- Left wall of a conveyor toaster, standing on two legs; 3,000 a year.
- x from centre, y from front, z from counter; points y/z.
- Inner face x 94; casing x 144, y 418, z 410; front leans 32° back above z 294.
- Cross panels fasten at 80/146, 270/146, 90/211, 280/211, 105/397, 320/397, 32/150, 32/188, 405/260, 405/370.
- Belt bearings (14 mm, M4 at ±17): 304.7/270; 38/270, adjusting ±3.
- Guide and heater supports: 113/283, 223/283, 113/256, 223/256, 139/374, 249/374.
- 3.5 mm rack pivot 49.5/357; 4 mm pins 383.6/157.2, 401.6/186.1, 375/137, 310/137.
- M8 legs: x 113, y 52 and 385, z 130; up to 66 N each. Each screws into a weld nut on a 2 mm plate, welded onto the foot from above and to the cheek or the rear flange.
- Wiring hole 18 mm 180/178; M4 terminals 250/178, 305/152; thermostat 185/211, 215/211. Rear (x/z): fuse 12 mm 110/205, gland 16 mm 110/165, cut-out 10 mm 114/315, its 3 mm lug 104/315.
- Cooling air crosses at 110/178 and above z 386.
- Side cover screws, rear: x 134.5, z 190 and 350; its tab, rear: x 125.5, z 276.5.
- Top cover screws: rear x 118, z 396; top x 110, y 105.

Bearings, pivots, legs and covers all take their places from this wall, so I make it as one piece: 1 mm stainless 304, laser cut and folded. One blank gives the wall, the front cheek with its 32° slope, the foot and the rear flange. No joint then shifts one interface against another.

The foot carries the legs through 9 mm holes, and the 2 mm leg plates and a 12 mm upturned edge stiffen it. The cheek's outer edge folds back into a 10 mm lip, behind which the side cover can slide. Two 40 mm wide fingers at the top reach outward to support the top cover.

The rear bearing has a round 14.4 mm hole. The front one has a slot 6 mm longer, which gives the ±3 mm of adjustment. Cross panels are screwed from outside through 5 mm clearance holes.

Cooling air leaves the electrical bay through a 92 × 46 mm window and returns through two 80 × 10 mm slots near the top.

CAD program (FreeCAD, mm):

```python
"""Left frame."""

import FreeCAD as App
import Part
from FreeCAD import Vector
from math import cos, pi, radians, sin, tan

T, R = 1, 1.5
B = R + T  # from a square corner to the start of its bend
LIP = 10
PILOT, CLEAR = 3.2, 5  # for ST4.2 tapping screws
CLINCH_D = 5.4  # for M4 clinch nuts
HALF, MOUTH, DEPTH = 144, 94, 418  # half of the width, half of the mouth
WALL = MOUTH + T  # outer face of an inner wall
BASE_Z, DECK_Z, KNEE_Z, ROOF_Z, TOP_Z = 130, 223, 294, 386, 410
SLOPE, SEAM = 32, 116  # lean of the upper cheeks, and their length up to the top cover
SKIRT_Z = 387
PANEL_Y = 20
TRACK_X = HALF - 3 * T
STOP_Z = 255
STOP_L = 30
COVER_BACK = 16
TAB_Z = STOP_Z + STOP_L / 2 + 0.5
TAB_W = 12
CHUTE_FOOT = (356, 132)
CHUTE_SLOPE = 58
PIN_D = 4
CHUTE_SLOTS = (36, 70)
CHUTE_PIN_DEPTH = 10
FRONT_HANGER, REAR_HANGER = (375, 137), (310, 137)
LEG_X, LEG_YS = 113, (52, 385)
BUSH_D = 10
LUG_X, LUG_D = 10, 3  # keeps the cut-out from turning in the rear flange
TUBE_D = 8
HEAT_Y, UPPER_Z = 168, 369
RAIL_HOLES = (110, 10)
BELT_PITCH = 12.7
BELT_LINK = 2.4
BELT_SPAN = 21
WHEEL_TEETH = 12
SHAFT_Z, IDLER_Y = 270, 38
DRIVE_Y = IDLER_Y + BELT_SPAN * BELT_PITCH
BEARING_BOSS = 14
BEARING_BOLTS = 17
TAKE_UP = 3
PIVOT = (49.5, 357)
LINK_D = 3.5
GROMMET_AT, GROMMET_D, WINDOW_AT, WINDOW_D = (180, 178), 18, (110, 178), 46
BLOCK_AT, EARTH_AT, GLAND_AT, FUSE_AT, FUSE_D = (250, 178), (305, 152), (-110, 165), (-110, 205), 12
LIMIT_AT = (-114, 315)
RUN_ON_Y = 200
RUN_ON_HOLES = 30


def placed(origin, x, normal):
    """A placement with its x and z along the given directions."""
    x, normal = Vector(x), Vector(normal)
    return App.Placement(Vector(origin), App.Rotation(x, normal.cross(x), normal, "ZXY"))


def on_wall(side, y, z):
    """A place on the right (1) or left (-1) inner wall, its z pointing outward."""
    return placed((side * WALL, y, z), (0, 1, 0), (side, 0, 0))


def on_back(x, z):
    return placed((x, DEPTH, z), (1, 0, 0), (0, 1, 0))


def right_wall(*points):
    return [on_wall(1, y, z) for y, z in points]


def on_slope(along, depth=0):
    """(y, z) so far up the sloping cheek, and so deep under its face."""
    s, c = sin(radians(SLOPE)), cos(radians(SLOPE))
    return along * s + depth * c, KNEE_Z + along * c - depth * s


def pitch_radius(pitch, teeth):
    return pitch / 2 / sin(pi / teeth)


BELT_R = pitch_radius(BELT_PITCH, WHEEL_TEETH)
CHUTE = placed((0, *CHUTE_FOOT), (1, 0, 0), (0, -sin(radians(CHUTE_SLOPE)), cos(radians(CHUTE_SLOPE))))
GUIDE_Z = SHAFT_Z + BELT_R - BELT_LINK / 2
RAILS = [(HEAT_Y, GUIDE_Z - RAIL_HOLES[1]),  # under the belt's edges
         (HEAT_Y, SHAFT_Z - TUBE_D / 2 - RAIL_HOLES[1]),
         (HEAT_Y + 26, UPPER_Z - TUBE_D / 2 - T + RAIL_HOLES[1])]  # under the elements
CHUTE_PINS = [tuple(CHUTE.multVec(Vector(0, y, -CHUTE_PIN_DEPTH)))[1:] for y in CHUTE_SLOTS]
PINS = right_wall(*CHUTE_PINS, FRONT_HANGER, REAR_HANGER)
AIR_SLOTS = right_wall((170, ROOF_Z + 10), (255, ROOF_Z + 10))
BASE_SCREWS = right_wall((80, BASE_Z + 16), (270, BASE_Z + 16))
DECK_SCREWS = right_wall((90, DECK_Z - 12), (280, DECK_Z - 12))
ROOF_TABS = (105, 320)
ROOF_SCREWS = right_wall(*[(y, ROOF_Z + 11) for y in ROOF_TABS])
PANEL_SCREWS = right_wall((PANEL_Y + 12, 150), (PANEL_Y + 12, 188))
BACK_SCREWS = right_wall((DEPTH - 13, 260), (DEPTH - 13, 370))
RAIL_SCREWS = [on_wall(-1, y + k * RAIL_HOLES[0] / 2, z) for y, z in RAILS for k in (-1, 1)]
RUN_ON_SCREWS = [on_wall(-1, RUN_ON_Y + k * RUN_ON_HOLES / 2, DECK_Z - 12) for k in (-1, 1)]
COVER_SCREWS = [on_back(HALF - 9.5, z) for z in (190, 350)]
TOP_SCREWS = [on_back(118, SKIRT_Z + 9), App.Placement(Vector(110, ROOF_TABS[0], TOP_Z), App.Rotation())]
BEARING_NUTS = [on_wall(1, y + k * BEARING_BOLTS, SHAFT_Z) for y in (IDLER_Y, DRIVE_Y) for k in (-1, 1)]


def flat(plane, *outline):
    points = [Vector(x, y, 0) for x, y in outline]
    sheet = Part.Face(Part.makePolygon(points + points[:1])).extrude(Vector(0, 0, T))
    sheet.Placement = plane
    return sheet


def rectangle(plane, width, height):
    """A square flat, from the plane's origin."""
    sheet = Part.makeBox(width, height, T)
    sheet.Placement = plane
    return sheet


def bend(plane, a, b, angle=90):
    """Bends the edge toward the plane's normal; gives the bend and the plane beyond it."""
    start, end = plane.multVec(Vector(*a, 0)), plane.multVec(Vector(*b, 0))
    edge = placed(start, end - start, plane.Rotation.multVec(Vector(0, 0, 1)))
    length = (end - start).Length
    section = Part.makePolygon([Vector(0, 0, 0), Vector(length, 0, 0), Vector(length, 0, T), Vector(0, 0, T), Vector(0, 0, 0)])
    curve = Part.Face(section).revolve(Vector(0, 0, B), Vector(1, 0, 0), angle)
    curve.Placement = edge
    turn = App.Placement(Vector(0, 0, 0), App.Rotation(Vector(1, 0, 0), angle), Vector(0, 0, B))
    return curve, edge * turn


def flange(plane, a, b, length, mitres=(0, 0)):
    """A bend and the flat beyond it; length counts from the outer corner."""
    curve, beyond = bend(plane, a, b)
    w, h = (Vector(*b, 0) - Vector(*a, 0)).Length, length - B
    return [curve, flat(beyond, (0, 0), (mitres[0], h), (w - mitres[1], h), (w, 0))]


def setback(angle):
    return B * tan(radians(angle / 2))


def pierce(body, places, d, slot=0):
    """Round holes through the sheet just under each place, or slots so much longer along its x."""
    r, s, z = d / 2, slot / 2, -4 * T
    if slot:
        outline = Part.Wire([
            Part.LineSegment(Vector(-s, -r, z), Vector(s, -r, z)).toShape(),
            Part.Arc(Vector(s, -r, z), Vector(s + r, 0, z), Vector(s, r, z)).toShape(),
            Part.LineSegment(Vector(s, r, z), Vector(-s, r, z)).toShape(),
            Part.Arc(Vector(-s, r, z), Vector(-s - r, 0, z), Vector(-s, -r, z)).toShape(),
        ])
        punch = Part.Face(outline).extrude(Vector(0, 0, 5 * T))
    else:
        punch = Part.makeCylinder(r, 5 * T, Vector(0, 0, z))
    punches = []
    for place in places:
        tool = punch.copy()
        tool.Placement = place
        punches.append(tool)
    return body.cut(punches)


def side_frame():
    """The inner wall with its cheek, foot and rear flange, and the holes that both sides have."""
    wall = placed((MOUTH, 0, 0), (0, 1, 0), (1, 0, 0))
    foot, rear, top = BASE_Z + B, DEPTH - T - B, TOP_Z - T - B
    knee, width = KNEE_Z - setback(SLOPE), HALF - MOUTH - 2 * B
    rise = (top - on_slope(0, 2)[1]) / cos(radians(SLOPE))
    sheet = flat(wall, (B, foot), on_slope(B / sin(radians(SLOPE))), on_slope(SEAM - 0.2), on_slope(SEAM - 0.2, 2), on_slope(rise, 2), (rear, top), (rear, foot))

    curve, cheek = bend(wall, (B, foot), (B, knee))
    high = knee - foot
    parts = [curve, flat(cheek, (-B, 0), (-B, width), (high, width), (high, 0))]
    curve, slope = bend(cheek, (high, width), (high, 0), SLOPE)
    long = SEAM - 0.2 - setback(SLOPE)
    parts += [curve, rectangle(slope, width + R - 0.1, long)]
    mitre = (LIP - B) * tan(radians(SLOPE / 2))
    parts += flange(cheek, (-B, width), (high - 0.2, width), LIP, mitres=(0, mitre))  # the lips are the side cover's track
    parts += flange(slope, (0, 0.2), (0, long), LIP, mitres=(mitre, 0))

    reach = TRACK_X - MOUTH - 2 * B
    for y in ROOF_TABS:  # fingers carry the top cover and back the side cover
        curve, finger = bend(wall, (y - 20, top), (y + 20, top))
        parts += [curve, rectangle(finger, 40, reach)]
        parts += flange(finger, (0, reach), (40, reach), 7)

    curve, back = bend(wall, (rear, top), (rear, foot))
    parts += [curve, rectangle(back, top - foot + B, reach + 2)]
    curve, sole = bend(wall, (rear, foot), (LIP + 2, foot))
    parts += [curve, rectangle(sole, rear - B, reach)]
    parts += flange(sole, (1, reach), (rear - B - 12, reach), 12)
    frame = sheet.multiFuse(parts).removeSplitter()

    frame = pierce(frame, [App.Placement(Vector(LEG_X, y, BASE_Z + T), App.Rotation()) for y in LEG_YS], 9)
    frame = pierce(frame, BASE_SCREWS + DECK_SCREWS + ROOF_SCREWS + PANEL_SCREWS + BACK_SCREWS, CLEAR)
    frame = pierce(frame, PINS, PIN_D)
    upright = App.Placement(Vector(0, 0, 0), App.Rotation(Vector(0, 0, 1), 90))
    frame = pierce(frame, [on_back(HALF - T - COVER_BACK - R, TAB_Z + TAB_W / 2) * upright], 5, slot=TAB_W - 3)  # takes the side cover's tab
    frame = pierce(frame, COVER_SCREWS + TOP_SCREWS, PILOT)
    frame = pierce(frame, BEARING_NUTS, CLINCH_D)
    frame = pierce(frame, [on_wall(1, IDLER_Y, SHAFT_Z)], BEARING_BOSS + 0.4, slot=2 * TAKE_UP)
    frame = pierce(frame, [on_wall(1, DRIVE_Y, SHAFT_Z)], BEARING_BOSS + 0.4)
    low = (PIVOT[0] - 14 * sin(radians(SLOPE)), PIVOT[1] - 14 * cos(radians(SLOPE)))
    frame = pierce(frame, right_wall(PIVOT, low), LINK_D + 0.5)  # the rack's pivot, and a spare hole
    frame = pierce(frame, [on_wall(1, *GROMMET_AT)], GROMMET_D)
    frame = pierce(frame, [on_wall(1, *WINDOW_AT)], WINDOW_D, slot=WINDOW_D)  # cooling air reaches the side bay here
    return pierce(frame, AIR_SLOTS, 10, slot=70)  # the air goes on over the reflector and out at the back


frame = side_frame().mirror(Vector(0, 0, 0), Vector(1, 0, 0))
frame = pierce(frame, RUN_ON_SCREWS, PILOT)
frame = pierce(frame, RAIL_SCREWS, CLEAR)
frame = pierce(frame, [on_wall(-1, *BLOCK_AT)], CLINCH_D)
frame = pierce(frame, [on_wall(-1, *EARTH_AT)], 4)
frame = pierce(frame, [on_back(*GLAND_AT)], 16.4)
frame = pierce(frame, [on_back(*FUSE_AT)], FUSE_D + 0.4)
frame = pierce(frame, [on_back(*LIMIT_AT)], BUSH_D + 0.3)
frame = pierce(frame, [on_back(LIMIT_AT[0] + LUG_X, LIMIT_AT[1])], LUG_D + 0.4)

result = frame
Part.show(result)
```
